Main body of a four-wheeled pipe crawler. Datum: midway between the wheels at axle height, y along, z up.
- Axles at y ±160, z 0. Each inner bearing is 32 x 9, its outer face 43 from the middle plane, and takes up to 1.2 kN.
- Each side needs a greased space 11 deep for nine 27-tooth gears, module 1.5: one on each axle, and seven at z 12.6, 40.5 apart, from y -121.5 to 121.5. Six turn on 8 mm pins. The one at y 40.5 is driven from inside through a 28 x 7 bearing.
- Inside: two motors, 32 x 126, axes 35 apart, and behind them a guard over their bevel gears, a 61 x 58 converter and a 46 x 38 modem. All lift out upward.
- A 16 x 45 brake resistor must shed its heat.
- Side covers seat 108 apart, a lid at z 42, which carries the camera's lift. The tether enters at the rear, on the centre line at axle height.
- A bulkhead and a saddle hold the motors. They stand on the bay's floor, on six M5 screws from below with O-rings under their heads, at x ±31: four for the bulkhead at y 3 and 12.5, two for the saddle at y -85. The bulkhead's back stops at y 16.5, which sets the mesh of the bevel gears behind it.
- Also screwed on: a nose plate 50 x 44 over the resistor, a hatch 45 x 33 over an 18 x 12 desiccant capsule, the bracket of a hoop in front, and a rear plate with the tether's socket, a locating sonde and a tow eye for 1.5 kN.
- 10 m of water, grit.
- 200 a year.

The body holds both gear trains in line and keeps water out, so bearing seats and seal faces belong in one piece. At 200 a year it is milled from a block of 6061-T6 and anodised.

A central bay 72 wide takes the motors. The wall between bay and gears is 7 thick. The axle bearings need 10.5 of depth, so the bay narrows to 56 beside the rear pair, which leaves 4.5 behind them. Their seats are a sliding fit, so an axle comes out with its bearings. Each idler pin stands on a shoulder 6 deep, with a 4.5 vent through it.

The belly is arched between two skirts. The floor under the motors is 6.5 thick: at 1 bar over 72 mm it sees 0.5 x 0.1 x (72 / 6.5)² = 6 MPa. Bay corners have 8.5 radius for a stout cutter. The nose stays nearly solid, and the resistor sits in a bore there, so its heat spreads into the metal.

The part in CadQuery (millimetres):

```python
"""Hull."""

from math import radians, sqrt, tan
import cadquery as cq

SIDES = (1, -1)  # the robot's left, then its right; forward is -y
LEAD_IN = 0.5
PITCH = {2: 0.4, 2.5: 0.45, 3: 0.5, 4: 0.7, 5: 0.8, 6: 1, 8: 1.25}
CLEARANCE = {2: 2.4, 2.5: 2.9, 3: 3.4, 4: 4.5, 5: 5.5, 6: 6.6, 8: 9}
GROOVE = {2: (2.7, 1.55), 1.5: (2.1, 1.15)}  # O-ring cord: width and depth of its groove
TIGHT = 0.02
BEARING = {"6002": (15, 32, 9), "6003": (17, 35, 10), "6902": (15, 28, 7), "6802": (15, 24, 5), "7901": (12, 24, 6), "708": (8, 22, 7), "6804": (20, 32, 7), "6801": (12, 21, 5)}
SEAT = {name: round(outside - TIGHT, 2) for name, (_, outside, _) in BEARING.items()}  # for an outer ring that is pressed into aluminium
SEAT |= {name: BEARING[name][1] - TIGHT / 2 for name in ("708", "6801", "6802", "6804")}  # small and thin rings take half of that
SLIDING_SEAT = {name: round(outside + TIGHT, 2) for name, (_, outside, _) in BEARING.items()}  # H7, for a bearing that comes out on its shaft
AXLE_Y = 160
HULL_X, HULL_Y, SKIRT_Z, BELLY_Z, BELLY_X, DECK_Z, NOSE_Z, NOSE_Y = 54, 194, -29, -19, 40, 42, 52, -147
FACET = ((28, -HULL_Y, NOSE_Z), (HULL_X, -HULL_Y, 36), (HULL_X, -165, NOSE_Z))
BAY_X, BAY_Y0, BAY_Y1, TAIL_X, TAIL_Y, BAY_R = 36, -138, 141, 28, 186, 8.5
FLOOR_Z, SHELF_Z, SHELF_Y, STOP_X = -12.5, -8, 68, 11
GALLERY_X = 43
GALLERY_R = 23
MODULE = 1.5
TEETH = 27
GEAR_GAP = MODULE * TEETH
GEAR_Z = sqrt(GEAR_GAP**2 - (AXLE_Y - 3 * GEAR_GAP) ** 2)
TRAIN = [(-AXLE_Y, 0), *[(k * GEAR_GAP, GEAR_Z) for k in range(-3, 4)], (AXLE_Y, 0)]  # front axle to rear axle
DRIVEN, IDLERS = 5, (1, 2, 3, 4, 6, 7)
DRIVE_Y = TRAIN[DRIVEN][0]
DOWEL_D = 8
DOWEL_X = 37
IDLER_REAMED, IDLER_CORE, IDLER_VENT = 5.5, 7.8, 4.5  # each pin is shut in between the cover's seat and a flat-drilled shoulder in the hull
COVER_SCREWS = [*[(k * GEAR_GAP, 37) for k in (-1.5, 0.5, 2.5)], *[(s * y, z) for s in SIDES for y, z in ((177.5, 27.5), (149, 30))],
                *[(y, -22.5) for y in (-187, -124, -62, 0, 62, 124, 187)]]
PAD_Y0 = -140
LID_SCREWS = [(s * 48, y) for s in SIDES for y in (PAD_Y0, -2.5 * GEAR_GAP, -0.5 * GEAR_GAP, 1.5 * GEAR_GAP, 170)]  # clear of the lift's pivots, so that lid and lift come off as one
NOSE_PLATE = (50, 44)
NOSE_SUNK = 2.5
NOSE_PLATE_Z = 19
RESISTOR_Z = 16
RESISTOR_D = 16
RESISTOR_SEAT = 45.3
VENT_Z = 28.5
NOSE_SCREWS = [(s * 19.8, t * 16) for s in SIDES for t in SIDES]
HATCH, HATCH_T, HATCH_Y, DRYER_D, DRYER_L = (45, 33), 3.5, -172.5, 18, 12
HATCH_SCREWS = [(s * 16.5, t * 10.5) for s in SIDES for t in SIDES]
REAR_T, SOCKET_Z, EYE_Z, EYE_SHANK = 10, 0, 31, 13
SONDE_AT = (-24, 16)
WELL_RING = 16
REAR_SCREWS = [(s * 35, z) for s in SIDES for z in (-7, 33)]
CONVERTER_Y = 102
MODEM_Y = 160
CONVERTER_SCREWS, MODEM_SCREWS = [(s * 25.4, t * 24.15) for s in SIDES for t in SIDES], [(s * 12, s * 10) for s in SIDES]  # a half brick's holes are 50.8 x 48.3 apart
BULKHEAD_Y = 3
SADDLE_Y = -85
FLOOR_SCREW_X = 31
PINION_SHOULDER = 24
BULKHEAD_BACK = DRIVE_Y - PINION_SHOULDER
BULKHEAD_SCREWS, SADDLE_SCREWS = ([(s * FLOOR_SCREW_X, y) for y in rows for s in SIDES] for rows in ((0, 9.5), (0,)))  # a row at each edge of the bulkhead's foot: 1.6 kN a screw at peak torque
FLOOR_SCREWS = [(x, y + at) for screws, at in ((BULKHEAD_SCREWS, BULKHEAD_Y), (SADDLE_SCREWS, SADDLE_Y)) for x, y in screws]
GUARD_SCREWS = [(0, 35), (0, 52)]
BRACKET_SCREWS = [(s * x, z) for s in SIDES for x, z in ((41, 25), (26, -10))]


def shifted(points, a=0, b=0):
    return [(u + a, v + b) for u, v in points]


def mirrored(half):
    """An outline from its right half."""
    return [*half, *[(-x, y) for x, y in half[::-1]]]


def turned(places, profile):
    """A solid of revolution at each place, from corners (r, z); z points out of the metal."""
    body = cq.Workplane("XZ").polyline(profile).close().revolve(360, (0, 0, 0), (0, 1, 0)).val()
    return places.eachpoint(lambda at: body.moved(at), True)


def holes(places, d, depth):
    return places.circle(d / 2).extrude(-depth)


def seats(places, d, depth, lead=LEAD_IN):
    """Bores with a lead-in."""
    return turned(places, [(0, 0), (d / 2 + lead, 0), (d / 2, -lead), (d / 2, -depth), (0, -depth)])


def thread_depth(d, grip):
    return round(grip + 1.6 * PITCH[d], 1)


def tapped_holes(places, d, grip):
    """Blind threads for screws that go in by grip, with the drilled hole under them."""
    pitch = PITCH[d]
    depth, core = thread_depth(d, grip), round((d - pitch) / 2, 3)
    end = round(depth + 1.7 * pitch, 1)
    return turned(places, [(0, 0), (d / 2, 0), (d / 2, -depth), (core, -depth), (core, -end), (0, -end - core * tan(radians(20)))])


def round_groove(places, bore, cord):
    """The groove of a round O-ring of that bore."""
    width, depth = GROOVE[cord]
    return places.circle((bore + cord + width) / 2).circle((bore + cord - width) / 2).extrude(-depth)


wall = GALLERY_X - BAY_X
hull = (
    cq.Workplane("YZ")
    .polyline([(-HULL_Y, SKIRT_Z), (HULL_Y, SKIRT_Z), (HULL_Y, DECK_Z), (NOSE_Y, DECK_Z), (NOSE_Y, NOSE_Z), (-HULL_Y, NOSE_Z)])
    .close()
    .extrude(HULL_X, both=True)
)

# the belly is arched between two skirts
belly = (
    cq.Workplane("XZ")
    .polyline(mirrored([(BELLY_X + 5, SKIRT_Z), (BELLY_X, SKIRT_Z + 5), (BELLY_X, BELLY_Z)]))
    .close()
    .extrude(HULL_Y, both=True)
)
hull = hull.cut(belly)

a, b, c = (cq.Vector(*corner) for corner in FACET)
facet = cq.Workplane(cq.Plane(a, b - a, (b - a).cross(c - a))).rect(100, 100).extrude(20)
hull = hull.cut(facet).cut(facet.mirror("YZ"))

# motor and electronics bay
bay_corners = mirrored([(BAY_X, BAY_Y0), (BAY_X, BAY_Y1 - 3), (TAIL_X, BAY_Y1 + 4), (TAIL_X, TAIL_Y)])
bay = cq.Wire.makePolygon([(x, y, DECK_Z) for x, y in bay_corners], close=True)
bay = bay.fillet2D(BAY_R, bay.Vertices())
hull = hull.cut(cq.Workplane("XY").add(bay).toPending().extrude(SHELF_Z - DECK_Z))

# The deep part of the bay. A tongue of the shelf is the bulkhead's stop, and so sets the bevels' mesh.
floor_well = (
    cq.Workplane("XY", origin=(0, 0, SHELF_Z))
    .polyline(mirrored([(BAY_X, BAY_Y0), (BAY_X, SHELF_Y), (STOP_X, SHELF_Y), (STOP_X, BULKHEAD_BACK)]))
    .close()
    .extrude(FLOOR_Z - SHELF_Z)
    .edges("|Z").edges(">>Y[1]").fillet(2)
    .edges("|Z").edges("<Y or >Y").fillet(BAY_R)
)
hull = hull.cut(floor_well)

land = 1.2
seal_groove = (
    cq.Workplane("XY")
    .add(bay.offset2D(land + GROOVE[2][0]))
    .add(bay.offset2D(land))
    .toPending()
    .extrude(-GROOVE[2][1])
)
hull = hull.cut(seal_groove)

deck = cq.Workplane("XY", origin=(0, 0, DECK_Z))
shelf = cq.Workplane("XY", origin=(0, 0, SHELF_Z))
shelf_screws = shifted(CONVERTER_SCREWS, b=CONVERTER_Y) + shifted(MODEM_SCREWS, b=MODEM_Y) + GUARD_SCREWS
hull = (
    hull.cut(tapped_holes(deck.pushPoints(LID_SCREWS), 5, 8))
    .cut(tapped_holes(shelf.pushPoints(shelf_screws), 3, 5))
    .cut(cq.Workplane("XY", origin=(0, 0, BELLY_Z)).pushPoints(FLOOR_SCREWS).circle(CLEARANCE[5] / 2).extrude(FLOOR_Z - BELLY_Z))
)

# gear galleries
gallery = (
    cq.Sketch()
    .push(TRAIN)
    .circle(GALLERY_R)
    .reset()
    .clean()
    .vertices(cq.selectors.BoxSelector((-AXLE_Y, -2 * GALLERY_R, -1), (AXLE_Y, 2 * GALLERY_R, 1)))  # where two circles meet
    .fillet(8)
    .reset()
)
inner = cq.Workplane("YZ", origin=(GALLERY_X, 0, 0))
outer = cq.Workplane("YZ", origin=(HULL_X, 0, 0))
axles, pins = [TRAIN[0], TRAIN[-1]], [TRAIN[k] for k in IDLERS]
side = (
    cq.Workplane("YZ", origin=(GALLERY_X, 0, 0))
    .placeSketch(gallery)
    .extrude(HULL_X - GALLERY_X)
    .union(seats(inner.pushPoints(axles), SLIDING_SEAT["6002"], BEARING["6002"][2]))
    .union(holes(inner.pushPoints(axles), 24, BEARING["6002"][2] + 1.5))
    .union(seats(inner.pushPoints([TRAIN[DRIVEN]]), SEAT["6902"], wall))
    .union(seats(inner.pushPoints(pins), DOWEL_D - TIGHT, IDLER_REAMED))
    .union(holes(inner.pushPoints(pins), IDLER_CORE, GALLERY_X - DOWEL_X))
    .union(holes(inner.pushPoints(pins), IDLER_VENT, wall))
    .union(tapped_holes(outer.pushPoints(COVER_SCREWS), 5, 7.5))
)
hull = hull.cut(side).cut(side.mirror("YZ"))

nose_recess = (
    cq.Workplane("XZ", origin=(0, -HULL_Y, NOSE_PLATE_Z))
    .rect(NOSE_PLATE[0] + 0.4, NOSE_PLATE[1] + 0.4)
    .extrude(-NOSE_SUNK)
    .edges("|Y")
    .fillet(5.2)
)
front = cq.Workplane("XZ", origin=(0, -HULL_Y, 0))
nose = cq.Workplane("XZ", origin=(0, NOSE_SUNK - HULL_Y, 0))
hull = (
    hull.cut(nose_recess)
    .cut(seats(nose.pushPoints([(0, RESISTOR_Z)]), RESISTOR_D, RESISTOR_SEAT))  # the nose takes the brake resistor's heat
    .cut(holes(nose.pushPoints([(0, RESISTOR_Z)]), 8, HULL_Y + BAY_Y0))
    .cut(holes(nose.pushPoints([(0, VENT_Z)]), 4.5, HULL_Y + BAY_Y0))
    .cut(round_groove(nose.pushPoints([(0, NOSE_PLATE_Z)]), 28, 2))
    .cut(tapped_holes(nose.pushPoints(shifted(NOSE_SCREWS, b=NOSE_PLATE_Z)), 4, 6))
    .cut(tapped_holes(front.pushPoints(BRACKET_SCREWS), 5, 8))
)

hatch_recess = (
    cq.Workplane("XY", origin=(0, HATCH_Y, NOSE_Z))
    .rect(HATCH[0] + 0.4, HATCH[1] + 0.4)
    .extrude(-HATCH_T)
    .edges("|Z")
    .fillet(5.2)
)
hatch = cq.Workplane("XY", origin=(0, HATCH_Y, NOSE_Z - HATCH_T))
dryer = [(0, 0)]
hull = (
    hull.cut(hatch_recess)
    .cut(seats(hatch.pushPoints(dryer), DRYER_D, DRYER_L))
    .cut(holes(hatch.pushPoints(dryer), 4.5, NOSE_Z - HATCH_T - VENT_Z))
    .cut(round_groove(hatch.pushPoints(dryer), 22, 2))
    .cut(tapped_holes(hatch.pushPoints(HATCH_SCREWS), 4, 6.5))
)

rear = cq.Workplane("ZX", origin=(0, HULL_Y, 0))  # its points are (z, x)
socket, sonde = [(SOCKET_Z, 0)], [SONDE_AT[::-1]]
hull = (
    hull.cut(seats(rear.pushPoints(socket), 21, HULL_Y - TAIL_Y))
    .cut(round_groove(rear.pushPoints(socket), 26, 2))
    .cut(holes(rear.pushPoints(sonde), 7, 14))
    .cut(round_groove(rear.pushPoints(sonde), WELL_RING, 2))
    .cut(tapped_holes(rear.pushPoints([(z, x) for x, z in REAR_SCREWS]), 5, 10))
    .cut(holes(rear.pushPoints([(EYE_Z, 0)]), CLEARANCE[8], EYE_SHANK - REAR_T + 1))
)

result = hull
```
